The lid of a battery box needs something flat to seal on and to screw into. The box is a thin-walled steel tray, 644 x 860 mm outside with 4 mm walls, and the batteries are lifted out straight up.

The lid is a shallow pan, 716 x 932 mm outside, with a 2 mm skirt that hangs down round your part. From the box's centre, its M6 captive screws stand at x = ±341 with y = -330, 0 and 330, and at x = ±170 with y = ±449. They reach 7 mm below your sealing face. A soft gasket 14 mm wide runs inside the screws. Everything gets hosed with salt water. Ten a year.

A 4 mm wall edge can neither seat a 14 mm gasket nor hold a thread. A flat frame on top of the walls does both.

Its opening is 636 x 852 mm, flush with the tray's inside, so nothing catches a battery on its way up. Outside it measures 704 x 920 mm: the frame is 34 mm wide all round, with room for the gasket and, outside it, the screws. The lid's skirt clears it by 4 mm on every side.

The frame is laser-cut in one piece from 6 mm S235, so the sealing face has no joints. Ten M6 threads go right through and have six turns each; the screws' ends come out in the open, outside the tray. It is welded to the tray's walls and painted with the box.

CAD program (CadQuery, mm):

```python
"""Tray rim."""

import cadquery as cq

CELL = (311, 183, 340)
CELL_PLAY = 4
TRAY_T = 4
TRAY_STOP = (600, 50, 6)
CELL_PITCH = [side + CELL_PLAY + TRAY_STOP[2] for side in CELL[:2]]  # each block has a pocket of its own, and 10 of air to the next
TRAY = (2 * (CELL_PITCH[0] + TRAY_T) - TRAY_STOP[2], 860, 434)
TRAY_RIM = (TRAY[0] + 60, TRAY[1] + 60)
LID_SCREWS = [*((s * (TRAY_RIM[0] / 2 - 11), y) for s in (-1, 1) for y in (-330, 0, 330)), *((x, s * (TRAY_RIM[1] / 2 - 11)) for s in (-1, 1) for x in (-170, 170))]
RIM_T = 6

TRAY_INSIDE = (TRAY[0] - 2 * TRAY_T, TRAY[1] - 2 * TRAY_T)

result = (
    cq.Workplane("XY")
    .rect(*TRAY_RIM)
    .extrude(RIM_T)
    .edges("|Z")
    .fillet(3)
    .faces(">Z")
    .workplane(origin=(0, 0, RIM_T))
    .rect(*TRAY_INSIDE)
    .cutThruAll()
    .pushPoints(LID_SCREWS)
    .hole(6)
)
```
